This is the pressure hull of a small underwater glider that dives to 10 m in lakes and the sea.

- An O-ring cap closes each end. Its spigot is 101.1 mm across and 25 long, with two grooves 97.4 across at the root and 3.6 wide, which start 3 and 9 mm from the shoulder. The cord is 2.62 mm.
- The shoulder, 114.3 across, butts against the end of the hull. The two shoulders stand 1,000 mm apart.
- Inner frames up to 100.8 mm across slide in from both ends.
- Bands of 115.1 mm bore are fitted round the outside on soft rubber.
- 0.3 bar is drawn off inside, so the wall sees 1.3 bar at depth.
- The crew must be able to see water inside without opening the hull.
- Ten are needed a year.

The crew has to see in, so the hull is clear: cast acrylic tube, 114.3 outside and 101.6 inside. The wall of 6.35 mm is lightly loaded, at 0.13 MPa x 57.15 / 6.35 = 1.2 MPa.

The bore decides the seal. With a groove of 97.4, the gland is 2.1 deep and squeezes the 2.62 cord by 20%. Cast tube varies, so each length is picked by gauge to within 0.2 mm of 101.6, which keeps the squeeze between 16 and 24%. The rings seal on the bore as cast, and nothing is machined where they run.

The tube is sawn to 1,000 mm, and each mouth gets a turned lead-in, 0.7 deep and 2 long. That opens the mouth to 103.0 mm, while a fitted ring stands 102.6 across, so it enters freely and is squeezed along the slope. The lead-in ends 1 mm before the first groove.

The model, in OpenSCAD:

```openscad
// Hull tube.

$fn = 192;

tube_od = 114.3;  // 4.5 inch cast acrylic tube, within 0.8 across
tube_id = 101.6;
tube_length = 1000;
tube_lead = [0.7, 2];  // deep and long: both mouths lead the O-rings in
hull_r = tube_od / 2;

bore = tube_id / 2;
deep = tube_lead[0];
long = tube_lead[1];

module tube() {
    rotate_extrude()
        polygon([
            [bore + deep, 0],
            [hull_r, 0],
            [hull_r, tube_length],
            [bore + deep, tube_length],
            [bore, tube_length - long],
            [bore, long]
        ]);
}

tube();
```
